Two front legs hold a racing quadcopter off the floor, and in a level 10 cm drop each takes 450 N straight up through its foot. The datum is the middle of the leg's seat on the underside of a 26 mm wide beam, 95 mm above the floor: M3 threads in the beam lie 8.5 mm ahead and behind, the foot is a rubber buffer 15 mm high with a 10 mm long M4 stud and stands 30 mm ahead, and a flat bundle of leads, 7.8 by 3.2 mm, runs along the beam's underside right through the datum. A propeller sweeps past 16.7 mm outboard of it, a broken leg must be changed between heats with hand tools, and 80 legs are needed each year. A cable tie round the leads, 9.8 by 5.2 mm, bears on the leg's inboard face, which keeps their slack away from the propeller.

The leg is a flat profile milled from 8 mm 6061-T6 plate. At that thickness it keeps about 13 mm from the propeller. It's 80 mm high, which with the 15 mm buffer fills the 95 mm.

Two M3 screws hold an 11 mm deep pad to the beam, so a broken leg drops off from below. A notch 9 × 4 mm in the top of the pad passes the leads but is too small for their tie. The leads stay plugged in when the leg is changed, and the new leg goes on with the tie inboard of it.

The foot stands 17 mm ahead of the beam's edge, so the drop tries to lever the pad off: 450 N × 17 mm = 7.7 N m. The rear screw, 21.5 mm behind that edge, then pulls with about 360 N. The notch is the weakest section, with 7 mm of depth left. There 360 N × 13 mm gives 72 MPa, against a yield near 275.

From the pad the leg slopes forward and narrows from 11 to 9 mm. Its end has 12 mm of M4 thread for the stud.

CAD program (CadQuery, mm):

```python
"""Front leg, x ahead and y up. Its side faces are z = 0 and z = 8, so the datum is at (0, 0, 4)."""

import cadquery as cq

ARM_Z = 95
M3_HOLE = 3.2
LEG_T = 8
LEG_PAD = 11
LEG_HEEL = 13
LEG_SCREW = 8.5
LEG_ROOT = (14, 25)
LEG_TIP_W = 9
LEG_NOTCH = (9, 4)
FRONT_FOOT = 30
FOOT_H = 15
FOOT_THREAD = 12
FRONT_LEG = (ARM_Z - FOOT_H, FRONT_FOOT)


def leg(height, foot):
    """A leg from the side: it hangs from y = 0, with its screws about x = 0."""
    rear, front = LEG_ROOT
    body = (
        cq.Workplane("XY")
        .polyline([
            (-LEG_HEEL, 0),
            (-LEG_HEEL, -LEG_PAD),
            (rear, -LEG_PAD),
            (foot - LEG_TIP_W / 2, -height),
            (foot + LEG_TIP_W / 2, -height),
            (front, -LEG_PAD),
            (front - LEG_PAD / 2, 0),
        ])
        .close()
        .extrude(LEG_T)
        .edges(cq.selectors.NearestToPointSelector((rear, -LEG_PAD, LEG_T / 2)))
        .fillet(2.5)
    )
    notch = (
        cq.Workplane("XY")
        .box(LEG_NOTCH[0], 2 * LEG_NOTCH[1], LEG_T, centered=(True, True, False))
        .edges("|Z")
        .fillet(2.2)
    )
    screws = (
        cq.Workplane("XZ", origin=(0, 0, LEG_T / 2))
        .pushPoints([(-LEG_SCREW, 0), (LEG_SCREW, 0)])
        .circle(M3_HOLE / 2)
        .extrude(LEG_PAD)
    )
    thread = tapped_end(4, 0.7, FOOT_THREAD).translate((foot, -height, LEG_T / 2))
    return body.cut(notch).cut(screws).cut(thread)


def tapped_end(size, pitch, depth):
    """A blind thread up from y = 0, with the drilled room over it."""
    thread = cq.Workplane("XZ").circle(size / 2).extrude(-depth)
    drill = cq.Workplane("XZ").circle((size - pitch) / 2).extrude(-(depth + 2))
    return thread.union(drill)


result = leg(*FRONT_LEG)
```
